Inside a cloth wing, a thin diagonal brace passes below the main spar. They must be tied together where they cross, or the brace will rattle and bow.

- Spar: 4 mm carbon tube, glued against the underside of the cloth.
- Brace: 1.5 mm carbon rod, its centre 3.6 mm below the spar's centre, crossing at 50.5° in plan.
- The spar is already glued to the cloth when this piece goes on. The brace is threaded in last, from its end.
- Load between the two: at most the spar's whole lift, 2.5 N.
- The wing beats 1.5 times a second, so mass matters.
- Yearly need: 10, plus 10 of opposite hand.

Two rods that arrive at different times need two kinds of seat. The spar is already on the cloth, so its seat is a trough, open at the top, that is set over it from below and glued to tube and cloth. It is 12 mm long and 0.3 mm wider than the tube.

The brace comes last and end-on, so it gets a closed eye: a sleeve 8 mm long, drilled to 1.6 mm, with a lead-in at both ends to catch the rod's tip. The eye is turned 50.5° to the trough.

Only 0.85 mm separates the faces of the two rods, so trough and eye run into one another. A 3.4 mm post at the crossing fills the join; 2.5 N over its 9 mm² is 0.3 MPa. The piece is a PA12 powder print, as the crossed shapes would be awkward to machine at this size.

CAD program (build123d, mm):

```python
"""Left spar saddle. A trough over a rod, with an eye for the brace that crosses it."""

import math
from typing import NamedTuple
from build123d import *

LEFT, RIGHT = SIDES = 1, -1
FORE_SKIN_Z = 2
GLUE_GAP = 0.1
CAP_GAP = 0.3
SLEEVE_WALL, LEAD_IN, PRINT_UNDER = 1.2, 0.3, 0.05  # sockets and eyes are printed so much under size, and drilled


class Seat(NamedTuple):
    """The end of a rod in its socket: where it lies, the way the rod leaves, the rod's diameter and the socket's depth."""

    s: float
    y: float
    z: float
    angle: float
    d: float
    depth: float = 0

    @property
    def way(self):
        return Vector(1, 0, 0).rotate(Axis.Z, self.angle)

    def at(self, run=0.0):
        return Vector(self.s, self.y, self.z) + self.way * run

    def plane(self, run=0.0):
        return Plane(self.at(run), x_dir=(0, 0, 1), z_dir=self.way)

    def far_end(self, length, depth):
        return Seat(*self.at(length), self.angle + 180, self.d, depth)

    def mirrored(self, side):
        return self if side == LEFT else self._replace(s=-self.s, angle=180 - self.angle)


def under(skin_z, s, y, angle, d, depth=0):
    """The seat of a rod that lies against the underside of a skin."""
    return Seat(s, y, skin_z - d / 2, angle, d, depth)


SPAR = under(FORE_SKIN_Z, 14, -33, -14.5, 4, 42)
SPAR_LENGTH = 732
SPAR_TIP = SPAR.far_end(SPAR_LENGTH, 14)
BRACE, BRACE_LENGTH = Seat(33, 226, -3.6, -65, 1.5, 10), 452  # it stands off the cloth and passes under the spar
SADDLE_L = 12
SADDLE_EYE_L = 8
SADDLE_POST = 3.4
ON_BASE = (Align.CENTER, Align.CENTER, Align.MIN)


def crossing(seat, path):
    """Where the brace passes over a rod, as a seat on that rod."""
    brace = Edge.make_line(BRACE.at(), BRACE.at(BRACE_LENGTH))
    point = path.closest_points(brace)[0]
    way = path.tangent_at(point)
    return Seat(*point, math.degrees(math.atan2(way.Y, way.X)), seat.d)


def add_rod(plane, d, length, mode=Mode.ADD):
    with Locations(plane):
        Cylinder(d / 2, length, align=ON_BASE, mode=mode)


def add_lead_in(plane, d):
    """A countersink in a mouth that faces along the plane's z."""
    with Locations(plane.offset(-LEAD_IN)):
        Cone(d / 2, d / 2 + LEAD_IN, LEAD_IN, align=ON_BASE, mode=Mode.SUBTRACT)


def cut_socket(seat, gap=GLUE_GAP):
    add_rod(seat.plane(), seat.d + gap - PRINT_UNDER, seat.depth + SLEEVE_WALL, Mode.SUBTRACT)
    add_lead_in(seat.plane(seat.depth), seat.d + gap - PRINT_UNDER)


def cut_through(seat, gap):
    """A hole through a sleeve that has the seat's depth, with a lead-in at each end."""
    cut_socket(seat, gap)
    add_lead_in(seat.far_end(0, 0).plane(), seat.d + gap - PRINT_UNDER)


def add_trough(seat, width, start, end, mode=Mode.ADD):
    """A U-section round a rod that is open toward the skin."""
    with BuildSketch(seat.plane(start)) as section:
        SlotCenterPoint((width / 2, 0), (0, 0), width)
    extrude(section.sketch, amount=end - start, mode=mode)


def handed(side):
    if side == RIGHT:
        mirror(about=Plane.YZ, mode=Mode.REPLACE)


SPAR_CROSSING = crossing(SPAR, Edge.make_line(SPAR.at(), SPAR_TIP.at()))


def brace_eye(rod):
    """The brace's hole in the saddle on that rod."""
    middle = BRACE._replace(s=rod.s, y=rod.y)
    return Seat(*middle.at(-SADDLE_EYE_L / 2), BRACE.angle, BRACE.d, SADDLE_EYE_L)


rod = SPAR_CROSSING
side = LEFT

eye = brace_eye(rod)
with BuildPart() as saddle:
    add_trough(rod, rod.d + 2 * SLEEVE_WALL, -SADDLE_L / 2, SADDLE_L / 2)
    add_rod(eye.plane(), eye.d + 2 * SLEEVE_WALL, eye.depth)
    add_rod(Plane((rod.s, rod.y, eye.z)), SADDLE_POST, rod.z - eye.z)
    split(bisect_by=Plane.XY.offset(FORE_SKIN_Z), keep=Keep.BOTTOM)
    add_trough(rod, rod.d + CAP_GAP, -SADDLE_L, SADDLE_L, Mode.SUBTRACT)
    cut_through(eye, GLUE_GAP)
    handed(side)

result = saddle.part
```
